- Front end of a servo motor: bolts it to the machine and carries the fixed shaft bearing. 2,000 a year.
- Datum: mounting face and shaft axis; distances in mm, + to the rear.
- Machine: spigot 130 j6, 4 high; four M12 bolts on a 215 circle at 45°. A hub up to 118 across comes to −2.
- Housing: 192 square, face at +17, register bore 166, sealed by an O-ring 162 x 2.5; M8 threads at (±58, ±78) and (±78, ±58); a 4 mm dowel at (73, −50) stands out 5.
- Bearing: 80 outside, +10 to +28, clamped from behind by a plate with six M5 screws on a 92 circle.
- Shaft seal: 62 x 8, from −1.
- Winding heads: radii 62 to 77, starting at +29.7; their noses are round, 6.8 in radius, centred 69.6 from the axis at +36.5; keep 5 clear.
- Loads: 2,430 N radial at the bearing, 102 N·m reaction torque.
- Coolant outside, IP65.

The flange joins machine, bearing and housing, so every fit is turned about one axis on a single casting. Gravity die cast A356 suits the thick hub and 2,000 a year.

The plate is 17 thick and 192 square, with corners cut to 246 across, which leaves about 8 of metal outside the bolt holes. M8 heads sink into counterbores 10.5 deep, because the machine covers that face.

The spigot is a ring with a 120 recess, so the hub clears the casting. The bearing hub is 106 across, 13 thick round the seat, enough for the M5 threads. It ends at +27.8, so the plate presses on the bearing ring before the hub.

Behind the plate a recess keeps the winding heads 5.4 clear at the nearest edge. Six pockets lighten its floor to 8 and leave ribs between hub and rim. An O-ring groove in the register seals the housing.

CAD program (CadQuery, mm):

```python
"""Front flange."""

from math import cos, radians, sin, tan
import cadquery as cq

FRAME = 192
LEAD_IN = 1                    # chamfer on registers and bores
EDGE = 0.5                     # broken edge
DRAFT = 2                      # degrees, on cast walls
REGISTER_D, REGISTER_L = 166, 10          # fits the housing's bore
REGISTER_PLAY = 0.08
GROOVE_DEPTH = 2
GROOVE_W = 3.4
GROOVE_LAND = 2                # from a shoulder to its O-ring groove
TIE_ACROSS, TIE_OUT = 58, 78   # M8 screws into the housing
TIE_CLEAR = 9
DOWEL_AT = (73, -50)
DOWEL_L = 12
DOWEL_IN = 7
DOWEL_HOLE = 4.3
TAP_DRILL = {3: 2.5, 4: 3.3, 5: 4.2, 6: 5, 8: 6.8, 12: 10.2}
PITCH = {3: 0.5, 4: 0.7, 5: 0.8, 6: 1, 8: 1.25, 12: 1.75}
DRILL_POINT = 140
FLANGE_T, FLANGE_CORNER_D, FLANGE_DRAFT = 17, 246, 1.2
SPIGOT_D, SPIGOT_H = 130, 4
SPIGOT_BORE, SEAL_AT = 120, -1            # the spigot is a ring: its floor and the seal lie behind the shaft's shoulder, clear of any hub
MOUNT_PCD, MOUNT_D, MOUNT_SPOT_D, MOUNT_SPOT = 215, 14, 20, 0.5
TIE_SINK_D, TIE_SINK = 14, 10.5           # counterbores in the mounting face
FLANGE_HUB_D, FLANGE_RECESS_D = 106, 154
FLANGE_POCKETS, FLANGE_RIB, FLANGE_FLOOR = 6, 6, 8
CAST_R = 2.5
SEAL_D = 62
SEAL_W = 8
SEAL_BACK_D = 56
FRONT_BEARING = (40, 80, 18)              # 6208, the fixed bearing
FRONT_BEARING_AT, FRONT_RELIEF_D = 10, 71
FRONT_BEARING_END = FRONT_BEARING_AT + FRONT_BEARING[2]
CLAMP_NIP = 0.2                           # the outer ring stands this far proud of the hub, and may be 0.12 narrow
CLAMP_PCD, CLAMP_SCREWS, CLAMP_TAP = 92, 6, 13


def polar(radius, count, start=0):
    return [(radius * cos(radians(start + i * 360 / count)), radius * sin(radians(start + i * 360 / count))) for i in range(count)]


def mirrored(x, y):
    return [(x, y), (-x, y), (-x, -y), (x, -y)]


REAR_TIES = mirrored(TIE_ACROSS, TIE_OUT)
SPARE_EARS = mirrored(TIE_OUT, TIE_ACROSS)
FRONT_TIES = REAR_TIES + SPARE_EARS
MOUNT_HOLES = polar(MOUNT_PCD / 2, 4, 45)
CLAMP_HOLES = polar(CLAMP_PCD / 2, CLAMP_SCREWS)


def turned(points):
    """A round piece: its (radius, height) section revolved about Z."""
    return cq.Workplane("XZ").polyline(points).close().revolve(360, (0, 0), (0, 1))


def drill_depth(d, thread):
    """How deep the full tap drill goes for a blind thread."""
    return thread + 2.5 * PITCH[d]


def blind_hole(d, depth, core=None, core_depth=None):
    """A hole from the origin down -Z, with its pilot hole and the drill's point."""
    core, core_depth = core or d, core_depth or depth
    step = [(d / 2, -depth), (core / 2, -depth)] if core < d else []
    return turned([(0, 0), (d / 2, 0), *step, (core / 2, -core_depth), (0, -core_depth - core / 2 / tan(radians(DRILL_POINT / 2)))])


def tapped_hole(d, thread):
    return blind_hole(d, thread, TAP_DRILL[d], drill_depth(d, thread))


def sealed_spigot(d, shoulder, end):
    """Section points of a spigot, from its shoulder past its O-ring groove to its chamfered end."""
    r, way = (d - REGISTER_PLAY) / 2, 1 if end > shoulder else -1
    near, far, root = shoulder + way * GROOVE_LAND, shoulder + way * (GROOVE_LAND + GROOVE_W), d / 2 - GROOVE_DEPTH
    return [(r, shoulder), (r, near), (root, near), (root, far), (r, far), (r, end - way * LEAD_IN), (r - LEAD_IN, end)]


def lean(height, angle=DRAFT):
    return height * tan(radians(angle))


def flange_outline(inset=0):
    return (
        cq.Sketch()
        .rect(FRAME - 2 * inset, FRAME - 2 * inset)
        .circle(FLANGE_CORNER_D / 2 - inset, mode="i")
        .vertices()
        .fillet(CAST_R - inset)
    )


FLANGE_HUB_TOP = FRONT_BEARING_END - CLAMP_NIP
FLANGE_REGISTER_END = FLANGE_T + REGISTER_L
FLANGE_RECESS_FLOOR = FLANGE_T + 1


def pocket_outline(inset=0):
    """The sector between the rib on +X and the next one."""
    hub, rim = FLANGE_HUB_D / 2, FLANGE_RECESS_D / 2
    pitch = radians(360 / FLANGE_POCKETS)
    y = FLANGE_RIB / 2 + inset
    x = y / tan(pitch / 2)
    reach = 2 * rim
    wedge = [(x, y), (x + reach, y), (x + reach * cos(pitch), y + reach * sin(pitch)), (x, y)]
    return (
        cq.Sketch()
        .circle(rim - CAST_R - 0.5 - inset)
        .circle(hub + CAST_R + 1 + inset, mode="s")
        .polygon(wedge, mode="i")
        .vertices()
        .fillet(2 * CAST_R - inset)
    )


def flange_recess():
    """The cast recess between hub and register."""
    hub, rim, top = FLANGE_HUB_D / 2, FLANGE_RECESS_D / 2, FLANGE_HUB_TOP + 3
    slope = lean(top - FLANGE_RECESS_FLOOR)
    return (
        turned([(hub, top), (hub + slope, FLANGE_RECESS_FLOOR), (rim, FLANGE_RECESS_FLOOR), (rim + slope, top)])
        .faces("<Z")
        .edges()
        .fillet(CAST_R)
    )


def flange_pocket():
    """One of the pockets that leave six ribs in the recess."""
    depth = FLANGE_RECESS_FLOOR - FLANGE_FLOOR
    return (
        cq.Workplane("XY", origin=(0, 0, FLANGE_FLOOR))
        .placeSketch(pocket_outline(lean(depth, 2 * DRAFT)), pocket_outline().moved(cq.Location(cq.Vector(0, 0, depth))))
        .loft()
        .faces("<Z")
        .edges()
        .fillet(CAST_R)
    )


seat, seal, seal_back = FRONT_BEARING[1] / 2 + 0.005, SEAL_D / 2, SEAL_AT + SEAL_W
middle = (FLANGE_HUB_D + FLANGE_RECESS_D) / 4

flange = (
    cq.Workplane("XY")
    .placeSketch(flange_outline(lean(FLANGE_T, FLANGE_DRAFT)), flange_outline().moved(cq.Location(cq.Vector(0, 0, FLANGE_T))))
    .loft()
)

# spigot, register and bearing hub
flange = flange.union(turned([(0, 0), (0, -SPIGOT_H), (SPIGOT_D / 2 - EDGE, -SPIGOT_H), (SPIGOT_D / 2, EDGE - SPIGOT_H), (SPIGOT_D / 2, 0)]))
flange = flange.union(turned([(0, FLANGE_T), *sealed_spigot(REGISTER_D, FLANGE_T, FLANGE_REGISTER_END), (middle, FLANGE_REGISTER_END),
                              (middle, FLANGE_HUB_TOP), (0, FLANGE_HUB_TOP)]))

flange = flange.cut(flange_recess())
pocket = flange_pocket()
for i in range(FLANGE_POCKETS):
    flange = flange.cut(pocket.rotate((0, 0, 0), (0, 0, 1), i * 360 / FLANGE_POCKETS))

# recess in the spigot, seal bore and bearing seat; the shoulder touches the outer ring only
flange = flange.cut(turned([(0, -SPIGOT_H), (SPIGOT_BORE / 2 + EDGE, -SPIGOT_H), (SPIGOT_BORE / 2, EDGE - SPIGOT_H), (SPIGOT_BORE / 2, SEAL_AT),
                            (seal + LEAD_IN, SEAL_AT), (seal, SEAL_AT + LEAD_IN), (seal, seal_back), (SEAL_BACK_D / 2, seal_back),
                            (SEAL_BACK_D / 2, FRONT_BEARING_AT - 1), (FRONT_RELIEF_D / 2, FRONT_BEARING_AT - 1), (FRONT_RELIEF_D / 2, FRONT_BEARING_AT), (seat, FRONT_BEARING_AT),
                            (seat, FLANGE_HUB_TOP - LEAD_IN), (seat + LEAD_IN, FLANGE_HUB_TOP), (0, FLANGE_HUB_TOP)]))

flange = (
    flange
    .copyWorkplane(cq.Workplane("XY", origin=(0, 0, FLANGE_T)))
    .pushPoints(MOUNT_HOLES)
    .cboreHole(MOUNT_D, MOUNT_SPOT_D, MOUNT_SPOT)
    .copyWorkplane(cq.Workplane(cq.Plane((0, 0, 0), (1, 0, 0), (0, 0, -1))))
    .pushPoints(FRONT_TIES)
    .cboreHole(TIE_CLEAR, TIE_SINK_D, TIE_SINK)
)

clamp_hole = tapped_hole(5, CLAMP_TAP)
for x, y in CLAMP_HOLES:
    flange = flange.cut(clamp_hole.translate((x, y, FLANGE_HUB_TOP)))
flange = flange.cut(blind_hole(DOWEL_HOLE, DOWEL_L - DOWEL_IN + 1).translate((*DOWEL_AT, FLANGE_T)))

result = flange
```
